- Lower part of a drone's removable battery; a lid closes it for good. The user slides it in from the tail and frees it by hand.
- Datum: middle of the front end at the underside; y toward the tail, z up; mm.
- Drone: rails at x ±16.6; roof at z 18.5; plug face at y -1.5. Tail wall from y 70 to 71.3, its opening ±19.9 wide from z 9.4, widening 3° a side upward.
- Cell: 29.6 x 52 x 11.5, middle at y 32.3, 33 g.
- Socket: 12 wide, in the front wall, from z 11.2.
- Charger: 22 x 11 x 1, middle at y 65.7, underside z 12.8; USB-C port, 9 x 3.2, faces aft at y 72.5. It warms up, and must not heat the cell or move when plugged in.
- Lid: underside at z 17.3.
- Lithium cell: flame-retardant housing.
- 200,000 a year.

A lithium cell and a warm charger share this box, so the plastic is ABS of flame class V0, moulded with 0.9 mm walls to leave room for the cell. The class holds only down to the thickness it was tested at, which for many such grades is 1.5 mm, so the grade must be one listed V0 at 0.9 mm or thinner.

A partition crosses the tray just in front of the charger. It shields the cell, and the charger's board stops against it when a cable is pushed in. Six slots in the floor let the charger's heat out, and two ribs carry its board.

The tray is 33 mm wide at its rim and narrows toward the floor, where it runs about 0.3 mm clear of each rail. Two latches, 2 mm thick, spring from its sides and run out past the tail wall, where fingers can squeeze them. Their barbs catch 0.7 mm behind the wall. Over 14.5 mm of free length that bends them by 1.5 x 2 x 0.7/14.5² = 1.0%, which ABS bears at every change. The opening's edges lean 3°, so the barbs lean too and catch equally deep from top to bottom.

The part in CadQuery (millimetres):

```python
"""Battery tray. The brief's datum lies at (0, 57, 13.3) here: y counts from 57 mm ahead of it, z from 13.3 mm below it."""

import math
import cadquery as cq

WALL = 1.0
CASE_WALL = 0.9
HULL_WALL, HULL_FLOOR = 1.3, 1.2  # thicker so that the hull's mould fills
DRAFT = 0.7  # walls
PIN_DRAFT = 0.6  # bosses, ribs and bores
SHUT_OFF = 3  # the edges of notches, beside which the halves of a mould shut on each other
SPLAY = math.tan(math.radians(SHUT_OFF))
FOOT = 0.3
GAP = 0.1  # on each side, between mouldings that sit in each other
SLIP = 0.3  # across a pocket for a bought part
TAIL_Y = 128.5
KEEL_Z = 12.1
PACK_X, PACK_Y0, PACK_Y1, PACK_Z0, PACK_Z1 = 16.5, 57, 129.5, KEEL_Z + HULL_FLOOR, 30.6
PACK_R = 1.6
LATCH_X = 19.8
LATCH_T = 2
LATCH_ROOT = 111
LATCH_Z = 23
LATCH_BARB = 0.7
PLUG_W = 12
PLUG_Z = 24.5
CHARGER_L = 11
CHARGER_T = 1
CHARGER_Y = 122.7
CHARGER_Z = 26.1
USB_W = 9
PACK_VENT, PACK_VENT_PITCH = (1.2, 3.4), 2.6
CATCH_Y = TAIL_Y - HULL_WALL - 0.6


def rib(x, y, across, along, root, tip):
    """A rib that has its own size at the tip and widens toward the root."""
    spread = 2 * (tip - root) * math.tan(math.radians(PIN_DRAFT))
    return (
        cq.Workplane("XY", origin=(x, y, root))
        .rect(across + spread, along + spread)
        .extrude(tip - root, taper=PIN_DRAFT)
    )


def pack_body(by=0.0):
    return (
        cq.Workplane("XY", origin=(0, (PACK_Y0 + PACK_Y1) / 2, PACK_Z1 + by))
        .rect(2 * (PACK_X - PACK_R), PACK_Y1 - PACK_Y0 - 2 * PACK_R)
        .offset2D(PACK_R - by + by * math.tan(math.radians(DRAFT)))
        .extrude(PACK_Z0 - PACK_Z1, taper=DRAFT)
        .faces("<Z")
        .edges()
        .fillet(1.5 * CASE_WALL - by)
    )


def pack_notch(y, width, z):
    half, top = (width + SLIP) / 2, PACK_Z1 + 1
    wide = half + SPLAY * (top - z)
    return (
        cq.Workplane("XZ", origin=(0, y + 1.5, 0))
        .polyline([(-half, z), (half, z), (wide, top), (-wide, top)])
        .close()
        .extrude(3)
    )


def pack_vents(z):
    """Slots through floor and lid, under and over the charger."""
    return (
        cq.Workplane("XY", origin=(0, CHARGER_Y - CHARGER_L / 2 + 2.3, z))
        .rarray(PACK_VENT_PITCH, 1, 6, 1)
        .slot2D(PACK_VENT[1], PACK_VENT[0], 90)
        .extrude(CASE_WALL)
    )


def make_battery_tray():
    x, end = LATCH_X, PACK_Y1 + 3
    # Two latches that spring out behind the hull's tail wall, and are squeezed to free the pack
    latch = (
        cq.Workplane("XY", origin=(0, 0, PACK_Z1))
        .moveTo(PACK_X - 0.6, LATCH_ROOT - 4)
        .lineTo(x, LATCH_ROOT)
        .lineTo(x, end - 0.4)
        .tangentArcPoint((-0.4, 0.4))
        .lineTo(x - LATCH_T + 0.4, end)
        .tangentArcPoint((-0.4, -0.4))
        .lineTo(x - LATCH_T, LATCH_ROOT + 1.5)
        .tangentArcPoint((-0.5, -0.5))
        .lineTo(PACK_X - 0.6, LATCH_ROOT + 1)
        .close()
        .extrude(LATCH_Z - PACK_Z1, taper=PIN_DRAFT)
    )
    # Their barbs lean as the edges of the hull's notch do, and so catch equally deep from top to bottom
    barb = cq.Solid.makeLoft(
        [
            cq.Wire.makePolygon(
                [
                    cq.Vector(x - WALL, CATCH_Y - 5, z),
                    cq.Vector(tip, CATCH_Y - 0.5, z),
                    cq.Vector(tip, CATCH_Y - back, z),
                    cq.Vector(x - WALL, CATCH_Y - back, z),
                ],
                close=True,
            )
            for tip, back, z in (
                (x + GAP + LATCH_BARB, GAP, LATCH_Z),
                (x + GAP + LATCH_BARB + SPLAY * (PACK_Z1 - LATCH_Z), 0, PACK_Z1),
            )
        ],
        True,
    )
    latch = latch.union(cq.Workplane(obj=barb))
    tray = pack_body().union(latch).union(latch.mirror("YZ")).cut(pack_body(CASE_WALL))

    # For the socket in front and the USB port behind
    tray = tray.cut(pack_notch(PACK_Y0 + 0.5, PLUG_W, PLUG_Z))
    tray = tray.cut(pack_notch(PACK_Y1 - 0.5, USB_W, CHARGER_Z + CHARGER_T - SLIP / 2))

    # Ribs under the charger, and a partition that shields the cell from it and stops it when a plug is pushed in
    floor = PACK_Z0 + CASE_WALL / 2
    partition_y = CHARGER_Y - CHARGER_L / 2 - GAP - CASE_WALL / 2
    rib_x, rib_y = 6, PACK_Y1 - 4
    ribs = (
        rib(0, partition_y, 2 * PACK_X, CASE_WALL, floor, CHARGER_Z + CHARGER_T + 0.3)
        .union(rib(rib_x, rib_y, CASE_WALL, 7, floor, CHARGER_Z))
        .union(rib(-rib_x, rib_y, CASE_WALL, 7, floor, CHARGER_Z))
    )
    tray = tray.union(ribs.intersect(pack_body(CASE_WALL / 2)))

    # Their feet, along the floor and the walls
    around = [
        cq.selectors.BoxSelector(
            (cx - dx, cy - dy, PACK_Z0), (cx + dx, cy + dy, PACK_Z1), boundingbox=True
        )
        for cx, cy, dx, dy in (
            (0, partition_y, PACK_X, CASE_WALL),
            (rib_x, rib_y, CASE_WALL, 4),
            (-rib_x, rib_y, CASE_WALL, 4),
        )
    ]
    near = 2 * CASE_WALL
    tray = (
        tray.edges(around[0] + around[1] + around[2])
        .filter(
            lambda e: e.Center().z < PACK_Z0 + near
            or abs(e.Center().x) > PACK_X - near
            or e.Center().y > PACK_Y1 - near
        )
        .fillet(FOOT)
    )
    return tray.cut(pack_vents(PACK_Z0))


result = make_battery_tray()
```
